Front wall of a welded box beam on a plate cutting machine. Six torch carriages run along it on two profile rails.

Datum: the beam's middle, x = 0, and the wall's mid-height, z = 0.

- The wall stands between two flat plates, 180 mm apart and 4,600 mm long, and is welded to both.
- Rails: 20 mm wide and 3,960 mm long, centred on x = 0 at z = ±60. M5 screws every 60 mm, the first 30 mm from each end, reach 11 mm beyond the rail's back.
- The rails need a straight, flat bearing after the beam has been welded. The upper one sets the line of travel.
- End stops at x = −2,005 and 1,795, each on two M8 screws at z = ±20.
- Each carriage pulls the upper rail outward with about 0.5 kN.
- Shop air with dust and spatter; 12 a year.

A rail is only as straight as what it lies on, and welding bends a 4.6 m wall. So the wall is a sawn S355 flat, 180 × 15 mm, and its two rail seats are ground after the beam is welded and straightened.

Each seat is 0.5 mm deep, so only two narrow strips need grinding. It is 22 mm wide for a 20 mm rail, and its lower edge lies exactly at the rail's lower edge. That step only shows roughly where the upper rail goes. It is too low to hold the rail straight, because a size 20 rail's lower edges are chamfered by about 0.5 mm too. So the upper rail is set with a straightedge and a dial gauge before its screws are tightened. The lower one is then set by running a carriage along.

The 15 mm thickness leaves 14.5 mm under the seats, enough for the M5 screws' full 11 mm of thread. The 132 rail holes and four stop holes are drilled and tapped after welding too, so they stay in line with the seats.

The part in CadQuery (millimetres):

```python
"""Guide web."""

import cadquery as cq

BEAM_L = 4600
BEAM_H = 200
BEAM_T = 10
FACE_T = 15
GUIDE_L, GUIDE_ZS, GUIDE_PITCH = 3960, [525, 645], 60  # size 20 profile rails
GUIDE_HOLES = [GUIDE_PITCH * (k + 0.5) - GUIDE_L / 2 for k in range(GUIDE_L // GUIDE_PITCH)]
SEAT_W, SEAT_D = 22, 0.5  # each guide lies on a ground seat: the upper is set with a straightedge, the lower by running a carriage along
STATION_XS = [-1930, -1775, -1042, -404, 234, 872]
COUNT = len(STATION_XS)
STATION_W = 80
CROSS_TRAVEL = 3250
CROSS_ENDS = [STATION_XS[0] + (COUNT - 1) * STATION_W + e for e in (0, CROSS_TRAVEL)]  # of the master, which is the last station
BUMPER_L = 20
CROSS_STOP_W = 30
CROSS_STOP_XS = [x + s * (STATION_W / 2 + BUMPER_L + CROSS_STOP_W / 2) for s, x in ((-1, STATION_XS[0]), (1, CROSS_ENDS[1]))]
GUIDE_20 = (20, 17.5, 44, 30, 77, 36, 32, 5)
CARRIAGE_Z = sum(GUIDE_ZS) / 2

WEB_H = BEAM_H - 2 * BEAM_T
SEAT_ZS = [z + (SEAT_W - GUIDE_20[0]) / 2 - CARRIAGE_Z for z in GUIDE_ZS]
CROSS_STOP_SCREWS = [-20, 20]

result = (
    cq.Workplane("XZ")
    .rect(BEAM_L, WEB_H)
    .extrude(FACE_T)
    .pushPoints([(0, z) for z in SEAT_ZS])
    .rect(BEAM_L, SEAT_W)
    .cutBlind(SEAT_D)
    .pushPoints([(x, z - CARRIAGE_Z) for x in GUIDE_HOLES for z in GUIDE_ZS])
    .circle(5 / 2)
    .cutBlind(FACE_T)
    .pushPoints([(x, z) for x in CROSS_STOP_XS for z in CROSS_STOP_SCREWS])
    .circle(8 / 2)
    .cutBlind(FACE_T)
)
```
